- Front wall of a vacuum oven's cabinet: carries the door's hinges and latch keeper, and the door seal presses on it.
- Datum: its front face, on the chamber's axis; y left, z up, in mm.
- Cabinet cover, which closes round it: 432.8 wide inside, underside of the top at z 215.8, small bend radii in both upper corners. The base's deck is at z -216.8.
- Door seal: a 13 wide rubber bulb, 417 x 406 outside, centred at z 5. It needs an unbroken flat face.
- A recess 293 square inside joins on behind, centred on the axis.
- Keeper: a plate 2.66 thick and 56 high, passing through at y 161, z 0, pulled forward with 75 N.
- Hinges on the right side: M6 screws from outside, 11.5 behind the face, at z -192.3, -153.8, 155.3 and 193.8. The door weighs about 9 kg, its middle 222 from the hinge pins.
- 600 a year.

The seal wants a flat face without joints, so the whole front is one sheet of 1.21 mm DC01 steel, with the 293 mm opening cut out of it by laser. Four strips welded together would put seams under the rubber.

All four edges are folded back 25 mm. These flanges stiffen the thin face, give the cover something to be welded to, and hold the hinges: the right one has four 8.7 mm holes for pressed-in M6 nuts. The door's 88 N acts about 222 mm from the hinge pins, which are 347 mm apart in height, so each hinge is pulled or pushed with 88 x 222/347 = 56 N. With the door at a right angle to the front, that runs along the flange and on into the cover; shut or swung right back, it acts mostly across both, where the fold 11.5 mm in front of the screws braces them.

The flanges are cut away at the two upper corners, where they would foul the cover's bends. The keeper's slot is 2.86 x 56.2 mm, a close fit that places it for welding. The frame is powder coated with the finished cabinet.

The model, in CadQuery:

```python
"""Front frame. The origin is the brief's datum, but here x runs to the left, y up and z to the rear."""

import cadquery as cq

SIDES = (-1, 1)
SHEET = 1.21
CORNER_GAP, CORNER_RELIEF = 0.2, 0.8
CLINCH = {3: (4.2, 6.3, 1.5), 4: (5.4, 7.9, 2), 5: (6.4, 8.7, 2), 6: (8.7, 11, 4)}  # hole, body, high
FOOT_H = 15
BASE_W = 432
BASE_H = 152
BASE_Z = FOOT_H + SHEET
DECK_Z = BASE_Z + BASE_H
TOP_Z, AXIS_Z = 602, 385
FRAME_X = 64
LAP_GAP = 0.4  # between base and cover at each side, for two bends and two coats of paint
FRAME_W = BASE_W + 2 * LAP_GAP
ROOF = TOP_Z - SHEET - AXIS_Z  # inside of the top, over the axis
FRAME_FLANGE = 25
RECESS = 293
KEEPER_Y = 161
KEEPER_T = 2.66
KEEPER_H = 56
HINGE_X = 58.5
HINGE_Z = (212, 559.5)
HINGE_SCREW_OUT = 17
HINGE_SCREW_SPAN = 38.5


def channel(plane, wide, deep, t):
    """Section of a U that opens toward +y."""
    bend = 2 * t
    return (
        cq.Workplane(plane)
        .moveTo(-wide / 2, deep)
        .vLineTo(bend)
        .tangentArcPoint((bend, -bend))
        .hLineTo(wide / 2 - bend)
        .tangentArcPoint((bend, bend))
        .vLineTo(deep)
        .hLine(-t)
        .vLineTo(bend)
        .tangentArcPoint((-t, -t))
        .hLineTo(-wide / 2 + bend)
        .tangentArcPoint((-t, t))
        .vLineTo(deep)
        .close()
    )


def pan(length, width, depth, t, gap=CORNER_GAP):
    """A sheet on z = 0 with four walls folded up and closed corners with reliefs."""
    bend, short = 2 * t, 2 * (t + gap)
    part = cq.Workplane("XY")
    for plane, across, along, wall in (("XZ", length, width, width - short), ("YZ", width, length, length)):
        sheet = channel(plane, across, depth, t).extrude(along / 2 - bend - CORNER_RELIEF, both=True)
        walls = (
            cq.Workplane(plane)
            .center(0, (depth + bend) / 2)
            .rarray(across - t, 1, 2, 1)
            .rect(t, depth - bend)
            .extrude(wall / 2, both=True)
        )
        part = part.union(sheet).union(walls)
    return part


HINGE_SCREW_Z = [z + s * HINGE_SCREW_SPAN / 2 for z in HINGE_Z for s in SIDES]

low = DECK_Z - AXIS_Z
corner = 4 * SHEET + 2 * CORNER_RELIEF

corners = (  # open corners clear the cover's bends
    cq.Workplane("XY", origin=(0, ROOF, 2 * SHEET))
    .rarray(FRAME_W, 1, 2, 1)
    .rect(corner, corner)
    .extrude(FRAME_FLANGE)
)
recess = cq.Workplane("XY").rect(RECESS, RECESS).extrude(SHEET).edges("|Z").fillet(1)
keeper = cq.Workplane("XY").center(KEEPER_Y, 0).rect(KEEPER_T + 0.2, KEEPER_H + 0.2).extrude(SHEET)
hinge_holes = (
    cq.Workplane("YZ", origin=(-FRAME_W / 2, 0, 0))
    .pushPoints([(z - AXIS_Z, HINGE_X + HINGE_SCREW_OUT - FRAME_X) for z in HINGE_SCREW_Z])
    .circle(CLINCH[6][0] / 2)
    .extrude(2 * SHEET)
)

result = (
    pan(FRAME_W, ROOF - low, FRAME_FLANGE, SHEET)
    .translate((0, (ROOF + low) / 2, 0))
    .cut(corners)
    .cut(recess)
    .cut(keeper)
    .cut(hinge_holes)
)
```
